A brushless motor in a steering servo needs a pinion for its first reduction. The shaft is 1.2 mm in diameter and ends 2.0 mm above the motor's mounting face, with a flat 0.15 mm deep from 0.8 mm up. The driven wheel has 51 teeth of module 0.3 with a shift of -0.5; it lies 9 mm away at 0.8 to 1.8 mm above that face and can float up by 0.15 mm, and the ratio is 5.67:1. It is lowered into mesh from above. A fixed bridge passes over at 2.2 mm, the motor's pilot ends at 0.5 mm, and the motor with its pinion goes in through a 5 mm bore. The torque is 17 mN m at stall in either direction, the speed up to 40,200 rpm, in light grease. Yearly need: 4,000.

Nine teeth give the ratio. A shift of +0.5 avoids undercut and brings the root circle to 2.25 mm, which leaves 0.5 mm of wall over the shaft. Over the tips it is 3.54 mm, so it passes the 5 mm bore.

The load is small: 17 mN m / 1.35 mm = 12.6 N on a tooth. 42CrMo4 bears that without case hardening. The blank is turned, broached and hobbed.

A round press fit of 0.01 mm on 1.2 mm could hold over 100 mN m, but a few microns of tolerance on shaft and bore can take that press away, so the bore is D-shaped and the flat carries the torque. A press of 0.01 mm only keeps the pinion from creeping along the shaft. A little of it is enough, as straight teeth push that way by friction alone, about 0.1 x 12.6 N = 1.3 N. With none left the pinion could rise 0.2 mm and rub on the bridge, so one that goes on with less than 10 N is put aside. The mouth is countersunk to clear the round part of the shaft below the flat, where the step stops the pinion.

It is 1.3 mm long, from 0.7 to 2.0 mm above the motor. The 0.2 mm chamfer on top starts where the wheel's face ends, so the full 1.0 mm meshes while the wheel is down. When it floats up, 0.85 mm still meets teeth of full height, which is enough for 12.6 N.

The model, in build123d:

```python
"""Motor pinion. Its origin is on the axis at its lower end, 0.7 mm above the motor's mounting face."""

from math import acos, cos, degrees, pi, radians, sin, tan
from build123d import *

LIGHT_PRESS = 0.01
MID_LEAD_IN = 0.2
SMALL_LEAD_IN = 0.1
MESHES = {1: (0.3, 9, 51, 0.5), 2: (0.3, 12, 52, 0.5), 3: (0.4, 11, 37, 0.6), 4: (0.5, 10, 34, 0.5)}
PRESSURE_ANGLE = 20
THINNING = {0.3: 0.015, 0.4: 0.015, 0.5: 0.012}  # mm off the thickness of each tooth, by module, for play in the mesh
TIP_RELIEF, ROOT_BLEND = 0.2, 0.25  # in modules; the pinions' tips are shortened to keep a land
PINION = {n - 1: (m, small, x) for n, (m, small, big, x) in MESHES.items()}  # 0 is the motor's
PINION_L = {0: 1.3, 1: 2.85, 2: 5.35, 3: 6.7}  # lengths, numbered as in PINION
MOTOR_SHAFT_D = 1.2
MOTOR_FLAT = 0.15
UP = (Align.CENTER, Align.CENTER, Align.MIN)


def polar(r, angle, centre=(0, 0)):
    return (centre[0] + r * cos(radians(angle)), centre[1] + r * sin(radians(angle)))


def tip_d(gear):
    module, teeth, shift = gear
    return module * (teeth + 2 + 2 * shift - (TIP_RELIEF if shift > 0 else 0))


def root_d(gear):
    module, teeth, shift = gear
    return module * (teeth - 2.5 + 2 * shift)


def half_section(*corners):
    """Half of a round piece's section, as (diameter, height) corners."""
    with BuildSketch(Plane.XZ) as section:
        with BuildLine():
            Polyline(*[(d / 2, z) for d, z in corners], close=True)
        make_face()
    return section.sketch


def tooth_outline(gear, tip=None, thicker=0.0):
    """Involute teeth with rounded roots, the first on +X; tip cuts them to another diameter."""
    module, teeth, shift = gear
    angle = radians(PRESSURE_ANGLE)
    base, root, top = module * teeth / 2 * cos(angle), root_d(gear) / 2, (tip or tip_d(gear)) / 2
    involute = lambda a: tan(a) - a
    at_pitch = (module * (pi / 2 + 2 * shift * tan(angle)) - THINNING[module] + thicker) / (module * teeth)
    half = lambda r: degrees(at_pitch + involute(angle) - involute(acos(min(base / r, 1))))
    blend = ROOT_BLEND * module
    foot = root + blend
    flank = [(root + blend * (1 - cos(t)), half(foot) + degrees(blend * (1 - sin(t)) / root)) for t in (0, pi / 4)]
    flank += [(r, half(r)) for r in (foot + (top - foot) * (k / 4) ** 1.3 for k in range(5))]
    with BuildLine() as tooth:
        for side in (-1, 1):
            Spline(*[polar(r, side * a) for r, a in flank])
        ThreePointArc(polar(top, -half(top)), (top, 0), polar(top, half(top)))
        ThreePointArc(polar(root, flank[0][1]), polar(root, 180 / teeth), polar(root, 360 / teeth - flank[0][1]))
    with BuildSketch() as outline:
        make_face([place * edge for place in PolarLocations(0, teeth) for edge in tooth.edges()])
    return outline.sketch


def motor_shaft_outline(less=0.0):
    with BuildSketch() as outline:
        Circle((MOTOR_SHAFT_D - less) / 2)
        with Locations((MOTOR_SHAFT_D / 2 - MOTOR_FLAT, 0)):
            Rectangle(MOTOR_SHAFT_D, MOTOR_SHAFT_D, align=(Align.MIN, Align.CENTER), mode=Mode.SUBTRACT)
    return outline.sketch


def tooth_lead_in(n):
    """What is turned off the free end of a pinion, so that its wheel's teeth slide in."""
    tip, end = tip_d(PINION[n]), PINION_L[n]
    return half_section((tip - 2 * MID_LEAD_IN, end), (tip + 2 * MID_LEAD_IN, end), (tip + 2 * MID_LEAD_IN, end - 2 * MID_LEAD_IN))


with BuildPart() as part:
    extrude(tooth_outline(PINION[0]), amount=PINION_L[0])
    revolve(tooth_lead_in(0), mode=Mode.SUBTRACT)
    extrude(motor_shaft_outline(LIGHT_PRESS), amount=PINION_L[0], mode=Mode.SUBTRACT)
    mouth = MOTOR_SHAFT_D / 2 + SMALL_LEAD_IN
    Cone(mouth, 0, mouth, align=UP, mode=Mode.SUBTRACT)

result = part.part
```
